- Closes the filling neck of a drone's granule hopper; opened at every refill, often with gloves.
- Datum: the hopper's surface round the neck; heights upward.
- The neck has an M110 x 3 male thread from 8 to 21, a plain end, 106.4 mm across, to 28 and a 101.5 mm bore.
- A flat rubber ring, 108.2 mm across and 2 mm thick, seals on the neck's end. It must stay in the cap when the cap is off.
- A rubber strap, 2 mm thick with a 6.4 mm hole, keeps the cap on the aircraft. It is held at the cap's centre, and the cap must turn under it.
- Fertiliser dust inside; rain, sun and rinsing outside.
- Quantity: 3,000 a year.

Gloved hands want a large, rough grip, so the outside is 132 mm across with twelve scallops. A separate inner skirt carries the thread. Two walls, the outer 2.4 mm and the inner about 4 mm before its thread is cut, mould better than one thick one.

Closed, the rim stands at 10 and the thread engages for 11 mm, nearly four turns. The seal's face comes to 27.7, so the neck's end at 28 squeezes it by 0.3 mm. The seal snaps into a groove 108.6 mm across, undercut behind the 106.8 mm bore, and stays there.

A hollow button in the middle carries a 6 mm pin, 2.4 mm high. The strap is 2 mm thick, so a screw and washer on the pin hold it without clamping it, and the cap turns freely. A ring and five spokes stiffen the top.

PP withstands fertiliser and is injection moulded with a plain skirt. Sun makes plain PP brittle, so it must be a black, UV-stabilised grade. Thread and groove are undercuts, so they are turned afterwards, and the mould opens straight.

The part in FreeCAD (millimetres):

```python
"""Filler cap. Z runs up from its rim, which stands 10 above the hopper's surface when closed."""

import math
import FreeCAD as App
import Part
from FreeCAD import Vector

DRAFT = 1  # degrees, on moulded walls
TAPPING_PILOT = 2.3
NECK_THREAD = 110
CAP_D = 132
CAP_DEEP = 19.7
CAP_WALL = 2.4
CAP_SCALLOPS = 12
CAP_BORE = 106.8
CAP_THREAD_L = 13
CAP_BUTTON_D = 32
CAP_BUTTON_H = 5
CAP_GROOVE_D = 108.6
CAP_GROOVE_W = 2.2
SWIVEL_D = 6
SWIVEL_H = 2.4

Z_AXIS = Vector(0, 0, 1)


def tan(degrees):
    return math.tan(math.radians(degrees))


def post(z0, z1, d, lean=DRAFT):
    """Round boss or hole on the cap's axis, d across at z0 and narrowing toward z1."""
    high, foot, way = abs(z1 - z0), Vector(0, 0, z0), Vector(0, 0, z1 - z0)
    if lean:
        return Part.makeCone(d / 2, d / 2 - high * tan(lean), high, foot, way)
    return Part.makeCylinder(d / 2, high, foot, way)


def turned(points):
    """Revolves an outline of (radius, z) about Z."""
    outline = [Vector(r, 0, z) for r, z in points]
    face = Part.Face(Part.makePolygon(outline + outline[:1]))
    return face.revolve(Vector(0, 0, 0), Z_AXIS, 360)


def scalloped(z0, z1, inset0, inset1):
    """The cap's scalloped outline from z0 to z1, set in by inset0 at z0 and inset1 at z1."""
    high = z1 - z0
    body = Part.makeCone(CAP_D / 2 - inset0, CAP_D / 2 - inset1, high, Vector(0, 0, z0))
    scallop = Part.makeCone(25 + inset0, 25 + inset1, high, Vector(CAP_D / 2 + 22.5, 0, z0))
    body = body.cut([scallop.rotated(Vector(0, 0, 0), Z_AXIS, i * 360 / CAP_SCALLOPS) for i in range(CAP_SCALLOPS)])
    return body.rotated(Vector(0, 0, 0), Z_AXIS, 15)


moulded = False

top, groove = CAP_DEEP + CAP_WALL, CAP_DEEP - CAP_GROOVE_W

# the grip, with a chamfer of 1 around its top
cap = scalloped(0, top - 1, 0, (top - 1) * tan(2))
cap = cap.fuse(scalloped(top - 1, top, (top - 1) * tan(2), top * tan(2) + 1)).removeSplitter()
cap = cap.cut(scalloped(0, CAP_DEEP, CAP_WALL, CAP_WALL + CAP_DEEP * tan(2)))

thread = [(CAP_BORE / 2 - 0.4, CAP_DEEP), (CAP_BORE / 2 - 0.1, 0)] if moulded else [
    (CAP_GROOVE_D / 2, CAP_DEEP), (CAP_GROOVE_D / 2, groove), (CAP_BORE / 2, groove), (CAP_BORE / 2, CAP_THREAD_L + 1.6), (NECK_THREAD / 2, CAP_THREAD_L), (NECK_THREAD / 2, 0)]
cap = cap.fuse(turned([*thread, (NECK_THREAD / 2 + 2.2, 0), (NECK_THREAD / 2 + 2.6, CAP_DEEP)])).removeSplitter()

# a ring and five spokes stiffen the top
ring = Part.makeCylinder(50, 1.2, Vector(0, 0, top)).cut(Part.makeCylinder(48, 1.2, Vector(0, 0, top)))
spoke = Part.makeBox(34, 2, 1.2, Vector(32 - 17, -1, top))
ribs = ring.multiFuse([spoke.rotated(Vector(0, 0, 0), Z_AXIS, i * 72) for i in range(5)]).removeSplitter()
cap = cap.fuse(ribs.rotated(Vector(0, 0, 0), Z_AXIS, 90)).removeSplitter()

cap = cap.fuse(post(top, top + CAP_BUTTON_H, CAP_BUTTON_D, 5)).removeSplitter()
cap = cap.cut(post(CAP_DEEP, CAP_DEEP + CAP_BUTTON_H, CAP_BUTTON_D - 2 * CAP_WALL, 5))
cap = cap.fuse(post(CAP_DEEP + CAP_BUTTON_H, CAP_DEEP - 3, 6.5)).removeSplitter()
cap = cap.fuse(post(top + CAP_BUTTON_H, top + CAP_BUTTON_H + SWIVEL_H, SWIVEL_D)).removeSplitter()
cap = cap.cut(post(top + CAP_BUTTON_H + SWIVEL_H, CAP_DEEP - 0.5, TAPPING_PILOT, 0))

result = cap.removeSplitter()
Part.show(result)
```
